This frame holds a toy solar car's axles, motors and panel, which pupils fit without tools; 300 a year, good to 60 °C. From midway between the axles (x tailward, z up), the 4 mm axles cross at x ±37.25, with hubs turning beyond y ±25; the motors, 22 mm round and 30 long, face y 22, with shafts at x ±18.1, z 2.7, 6.2 mm bosses, and 2.5 mm holes 7.5 mm out at 60° (front) and 120° (rear) from +x; the panel, 110 mm long and 2.8 thick but rounded down to 1.2 over the last 3.5 mm at its edges, rests at mid-length on x −1, z 21.1, rises 6.6° tailward, and has a latch block 15.8 wide and 4.8 deep, 8 mm behind centre, that clasps a 2 mm wall at y −24. A hand presses the panel with 50 N, gear fitting pushes a motor toward −y with 35 N, and the motors' four 1 mm lead ends get tugged.

Everything here depends on where the shafts sit, so one piece carries them all: two 2 mm walls joined by nose, transom and bay sides. It is printed in PETG, which stays firm at 60 °C, on its flat underside, so the motor latches bend along the layers.

The 4.3 mm axle holes and 6.3 mm motor pilots are drilled in one jig to fix the gear centres. Bosses 0.6 mm high keep the turning hubs off the walls.

Each motor slides into a 22.5 mm bay. A 2 mm peg sets its angle, and a 1.4 mm latch with a 0.8 mm barb takes the 35 N push. Fixed hooks reach 1.5 mm over the panel's ends without clamping it. The latch block gets a notch 16 mm wide. V slots narrowing from 1.5 to 0.5 mm grip the leads.

The 50 N load needs a test: between notch and rear bay the wall is only 4 mm high.

CAD program (FreeCAD, mm):

```python
"""Frame. Heights start at its underside, 4.3 mm below the brief's datum on the axle line.
The wire side is -y, and the socket holder is the panel's latch block."""

import FreeCAD as App
import Part
from FreeCAD import Vector
import math

WHEELBASE = 74.5
MOTOR_PITCH = 36.2  # between the two motor shafts
AXLE_UP = 4.3  # axles above the keel, the frame's flat underside
MOTOR_UP = 7  # motor shafts above the keel
SEAT_X, SEAT_UP = -1, 25.4  # middle of the panel's flat seat
SEAT_TILT = 6.6  # the seat rises toward the tail
FRAME_W = 48
WALL = 2
BROW = (-64.8, 17.4)  # top edge of the nose, where the front hooks begin
NOSE = [BROW, (-69.5, 13.6), (-71.9, 10)]
NOSE_TIP = [NOSE[-1], (-72.1, 9), (-71.5, 8)]
CHIN = [(-65, 3.5), (-59.7, 1), (-53.5, 0)]
LAND = 0.5  # left on the nose's back edges
TAIL = [(57, 0), (63.2, 9.2), (66.6, 19.5), (63, 29), (58, 35.1)]
TRANSOM_T, TRANSOM_H = 2.4, 19  # plate that joins the walls at the tail
HOOK_BACK = (-60.5, 20.7)  # on the curved back of the front hooks
HOOK_W = 4.5
HOOK_H = 3.5  # lip's top above the seat
HOOK_LIP = 1.5  # how far a lip reaches over the panel
HOOK_FLARE = 0.9  # the wall widens into the hook from this far under the seat
LIP_UP, THROAT_UP = 2.7, 2.1  # a lip's underside at its tip and root: 0.3 clear of the resin, 1.1 at the panel's edge
SEAT_PLAY = 1.2  # along the 110 mm panel
ENTRY_L, ENTRY_DROP = 1.2, 0.6  # lead-in for the panel on the wire side of each wall and hook
NOTCH_PLAY, NOTCH_GAP = 0.1, 0.4  # beside and under the socket holder, in the wire-side wall
BAY_D = 22.5  # 0.25 clear of the can all round
CHEEK_T, CHEEK_H = 1.2, 14  # curved side of a bay
BAR_X, BAR_T, SADDLE_L = 13.8, 2, 9  # the bay's other side, from the motor's axis
RIB_W, RIB_L, RIB_RAMP, RIB_ANGLE = 1.2, 1, 2.5, 28
RIB_BITE = 0.15  # each side's ribs are drawn this far into the can, which they steady with 7 N
LATCH_T, LATCH_H = 1.4, 12
BARB, BARB_LAND, BARB_RAMP = 0.8, 0.5, 3  # reaches this far behind the end cap; its crest and lead-in
BARB_PLAY = 0.15  # to the end cap
COMB_Y, COMB_W, COMB_H = -15, 13, 18.5  # plate across the pillar that grips the four motor leads
GRIP_X, GRIP_DEPTH, GRIP_MOUTH, GRIP_ROOT = (-6.7, -3.7, -0.7, 2.3), 4, 1.5, 0.5  # its V slots, in which a lead wedges
BOSS_HOLE_D = 6.3  # drilled with the axle holes; it pilots the motor's 6.2 mm boss and sets the gear centres
PEG_D, PEG_L = 2, 1.2  # enters a fixing hole in the motor's face, clocks its tags and takes its torque
AXLE_HOLE_D = 4.3
THRUST_D, THRUST_H = 6.2, 0.6  # boss round each axle hole, which keeps wheel and gear off the wall
LEAD_IN = 0.3
PANEL_L = 110
BOARD_T = 1.2
PAD_X = 8
SOCKET_W = 6
SOCKET_H = 4.8
HOLDER_WALL = 1.6
HOLDER_PLAY = 0.1  # beside the socket, for the glue
ARM_ROOT = 2.2
ARM_GAP = 1  # to the body at an arm's root, where the gap ends in a half round
CAN_D = 22
MOTOR_L = 30
FIXING_PITCH = 15
MOTOR_TURNS = (240, 300)  # where the minus tag points, front and rear
INSIDE = FRAME_W / 2 - WALL  # y of a wall's inner face
SEAT = App.Placement(Vector(SEAT_X, 0, SEAT_UP), App.Rotation(Vector(0, 1, 0), -SEAT_TILT))
HOLDER_HALF = SOCKET_W / 2 + HOLDER_PLAY + HOLDER_WALL + ARM_GAP + ARM_ROOT  # over the arms
LATCH_TIP = INSIDE - MOTOR_L - BARB_PLAY


def polar(radius, angle):
    return radius * math.cos(math.radians(angle)), radius * math.sin(math.radians(angle))


def prism(points, along):
    """A polygon, extruded."""
    return Part.Face(Part.makePolygon(points + points[:1])).extrude(along)


def countersunk(radius, depth, mouth, way):
    """The tool for a hole with a 45 degree lead-in at its mouth."""
    sink = Part.makeCone(radius + LEAD_IN, radius, LEAD_IN, mouth, way)
    return sink.fuse(Part.makeCylinder(radius, depth - LEAD_IN, mouth + way * LEAD_IN, way))


def on_seat(along, above):
    """A point of the frame's outline, measured from the middle of the panel's seat."""
    return SEAT.multVec(Vector(along, 0, above))


def hook_face(ease=0):
    """The inner face of a rear hook, from its top down to the seat, in the seat's own measure. The seat is for a 110 mm panel."""
    tip, root = PANEL_L / 2 - HOOK_LIP, (PANEL_L + SEAT_PLAY) / 2
    return [(tip + ease, HOOK_H), (tip + ease, LIP_UP + ease), (root + ease, THROAT_UP + ease), (root + ease, 0)]


def wall_outline():
    """A side wall with its two hooks."""
    rear, front = ([on_seat(side * x, z) for x, z in hook_face()] for side in (1, -1))
    nose, nose_tip, chin, tail = ([Vector(x, 0, z) for x, z in points] for points in (NOSE, NOSE_TIP, CHIN, TAIL))
    stern = Part.BSplineCurve()
    stern.interpolate(tail)
    top = [tail[-1], Vector(rear[0].x, 0, TAIL[-1][1]), *rear[1:], *reversed(front)]
    edges = [
        Part.Arc(*nose).toShape(),
        Part.Arc(*nose_tip).toShape(),
        Part.makeLine(nose_tip[-1], chin[0]),
        Part.Arc(*chin).toShape(),
        Part.makeLine(chin[-1], tail[0]),
        stern.toShape(),
        *Part.makePolygon(top).Edges,
        Part.Arc(front[0], Vector(HOOK_BACK[0], 0, HOOK_BACK[1]), nose[0]).toShape(),
    ]
    return Part.Face(Part.Wire(edges))


def hook_heads(outline):
    """The four hooks, which are wider than the walls and flare out of them at 45 degrees."""
    flare = (HOOK_W - WALL) / 2
    half = [(WALL / 2, -HOOK_FLARE), (HOOK_W / 2, flare - HOOK_FLARE), (HOOK_W / 2, 2 * HOOK_H)]
    section = half + [(-y, z) for y, z in reversed(half)]
    rails = []
    for side in (-1, 1):
        middle = side * (FRAME_W - WALL) / 2
        rail = prism([Vector(-PANEL_L, middle + y, z) for y, z in section], Vector(2 * PANEL_L, 0, 0))
        rails.append(rail.transformed(SEAT.toMatrix()))
    body = outline.translated(Vector(0, -FRAME_W, 0)).extrude(Vector(0, 2 * FRAME_W, 0))
    length = PANEL_L + SEAT_PLAY
    panel = Part.makeBox(length, 2 * FRAME_W, 2 * BOARD_T, Vector(-length / 2, -FRAME_W, -BOARD_T))
    return Part.makeCompound(rails).common(body).cut(panel.transformed(SEAT.toMatrix()))


def panel_entry():
    """What is cut from the wire side of a wall, for the panel to enter: a flare in the hooks and a chamfer on the seat."""
    sections = []
    for y, ease in ((-HOOK_W / 2, LEAD_IN), (ENTRY_L - HOOK_W / 2, 0)):
        top, *slot, foot = hook_face(ease)
        half = [(top[0], 2 * HOOK_H), *slot, (foot[0], -HOOK_H)]
        points = [Vector(-x, y, z) for x, z in half] + [Vector(x, y, z) for x, z in reversed(half)]
        sections.append(Part.makePolygon(points + points[:1]))
    flare = Part.makeLoft(sections, True)
    length = PANEL_L + SEAT_PLAY
    edge = [(-WALL / 2, -ENTRY_DROP), (ENTRY_L - WALL / 2, 0), (-WALL / 2, 0)]
    chamfer = prism([Vector(-length / 2, y, z) for y, z in edge], Vector(length, 0, 0))
    return Part.makeCompound([flare, chamfer])


def bay_sides():
    """Both sides of a motor bay, about the motor's axis: a curved cheek toward the tail, and a flat bar with a saddle toward the nose.
    They join the walls, and give at mid-span, where their four ribs press on the can. Inside the bar is a latch,
    sprung from the wire-side wall, whose barb drops in behind the end cap."""
    inside, rib_crest, barb_crest = BAY_D / 2, CAN_D / 2 - RIB_BITE, CAN_D / 2 - BARB
    rib = [(inside + LEAD_IN, RIB_L / 2 + RIB_RAMP), (rib_crest, RIB_L / 2), (rib_crest, -RIB_L / 2), (inside + LEAD_IN, -RIB_L / 2 - RIB_RAMP)]
    latch = [(inside + LATCH_T, -INSIDE), (inside + LATCH_T, LATCH_TIP), (barb_crest, LATCH_TIP), (barb_crest, LATCH_TIP - BARB_LAND),
             (inside, LATCH_TIP - BARB_LAND - BARB_RAMP), (inside, -INSIDE)]
    # Cheek
    cheek = Part.makeCylinder(inside + CHEEK_T, 2 * INSIDE, Vector(0, -INSIDE, 0), Vector(0, 1, 0))
    cheek = cheek.common(Part.makeBox(BAY_D, 2 * INSIDE, CHEEK_H, Vector(0, -INSIDE, -MOTOR_UP)))
    # Bar and saddle
    bar = Part.makeBox(BAR_T, 2 * INSIDE, CHEEK_H, Vector(-BAR_X - BAR_T, -INSIDE, -MOTOR_UP))
    saddle = Part.makeBox(BAR_X, SADDLE_L, CHEEK_H, Vector(-BAR_X, -SADDLE_L / 2, -MOTOR_UP))
    bore = Part.makeCylinder(inside, FRAME_W, Vector(0, -FRAME_W / 2, 0), Vector(0, 1, 0))
    sides = cheek.multiFuse([bar, saddle]).cut(bore)
    # Ribs
    blade = prism([Vector(x, y, -RIB_W / 2) for x, y in rib], Vector(0, 0, RIB_W))
    ribs = [blade.rotated(Vector(0, 0, 0), Vector(0, 1, 0), way + side * RIB_ANGLE) for way in (0, 180) for side in (-1, 1)]
    # Latch
    spring = prism([Vector(-x, y, -MOTOR_UP) for x, y in latch], Vector(0, 0, LATCH_H))
    return sides.multiFuse(ribs + [spring]).removeSplitter()


outline = wall_outline()
heads = hook_heads(outline)
axles = [(side * WHEELBASE / 2, AXLE_UP) for side in (-1, 1)]
motors = [(side * MOTOR_PITCH / 2, MOTOR_UP) for side in (-1, 1)]
entry, sides = panel_entry(), bay_sides()

# Side walls
walls = [outline.translated(Vector(0, y, 0)).extrude(Vector(0, WALL, 0)) for y in (-FRAME_W / 2, INSIDE)]
frame = walls[0].multiFuse([walls[1], heads]).removeSplitter()
for side in (-1, 1):
    frame = frame.cut(entry.translated(Vector(0, side * (FRAME_W - WALL) / 2, 0)).transformed(SEAT.toMatrix()))

# Nose
nose = outline.translated(Vector(0, -INSIDE, 0)).extrude(Vector(0, 2 * INSIDE, 0))
nose = nose.common(Part.makeBox(FRAME_W, 2 * INSIDE, BROW[1] - CHIN[0][1] - LAND,
                                Vector(BROW[0] + LAND - FRAME_W, -INSIDE, CHIN[0][1] + LAND)))

# Transom
transom = outline.extrude(Vector(0, INSIDE, 0))
transom = transom.common(Part.makeBox(FRAME_W, INSIDE, TRANSOM_H, Vector(TAIL[0][0] - TRANSOM_T + LAND, 0, 0)))
transom = transom.cut(outline.translated(Vector(-TRANSOM_T, 0, 0)).extrude(Vector(0, INSIDE, 0)))
other_half = transom.mirror(Vector(0, 0, 0), Vector(0, 1, 0))

# Comb for the leads
comb_end = MOTOR_PITCH / 2 - BAR_X
teeth = [(comb_end - COMB_W, 0), (comb_end - COMB_W, COMB_H)]
for x in GRIP_X:
    teeth += [(x - GRIP_MOUTH / 2, COMB_H), (x - GRIP_ROOT / 2, COMB_H - GRIP_DEPTH),
              (x + GRIP_ROOT / 2, COMB_H - GRIP_DEPTH), (x + GRIP_MOUTH / 2, COMB_H)]
teeth += [(comb_end, COMB_H), (comb_end, 0)]
comb = prism([Vector(x, COMB_Y - WALL / 2, z) for x, z in teeth], Vector(0, WALL, 0))
frame = frame.multiFuse([nose, transom, other_half, comb]).removeSplitter()

# Motor bays, open to the wire side, above and below
for x, z in motors:
    frame = frame.cut(countersunk(BAY_D / 2, FRAME_W - WALL, Vector(x, -FRAME_W / 2, z), Vector(0, 1, 0)))
    frame = frame.cut(countersunk(BOSS_HOLE_D / 2, 2 * WALL, Vector(x, INSIDE, z), Vector(0, 1, 0)))
frame = frame.multiFuse([sides.translated(Vector(x, 0, z)) for x, z in motors]).removeSplitter()

# A peg for the upper fixing hole of each motor
pegs = []
for (x, z), turn in zip(motors, MOTOR_TURNS):
    along, up = polar(FIXING_PITCH / 2, turn % 180)
    peg = Part.makeCylinder(PEG_D / 2, PEG_L, Vector(x + along, INSIDE, z + up), Vector(0, -1, 0))
    tip = [e for e in peg.Edges if e.CenterOfMass.y < INSIDE - PEG_L + LEAD_IN]
    pegs.append(peg.makeChamfer(LEAD_IN, tip))
frame = frame.multiFuse(pegs)

# Axle holes, each through a thrust boss
bosses, holes = [], []
for side in (-1, 1):
    for x, z in axles:
        bosses.append(Part.makeCone(THRUST_D / 2 + THRUST_H, THRUST_D / 2, THRUST_H,
                                    Vector(x, side * FRAME_W / 2, z), Vector(0, side, 0)))
        holes.append(countersunk(AXLE_HOLE_D / 2, WALL + THRUST_H,
                                 Vector(x, side * (FRAME_W / 2 + THRUST_H), z), Vector(0, -side, 0)))
frame = frame.multiFuse(bosses).removeSplitter().cut(holes)

# Notch for the socket holder
notch_w, notch_h = 2 * (HOLDER_HALF + NOTCH_PLAY), 2 * (SOCKET_H + NOTCH_GAP)
notch = Part.makeBox(notch_w, 3 * WALL, notch_h, Vector(PAD_X - notch_w / 2, -FRAME_W / 2 - 1.5 * WALL, -notch_h / 2))
frame = frame.cut(notch.transformed(SEAT.toMatrix()))

result = frame.removeSplitter()
Part.show(result)
```
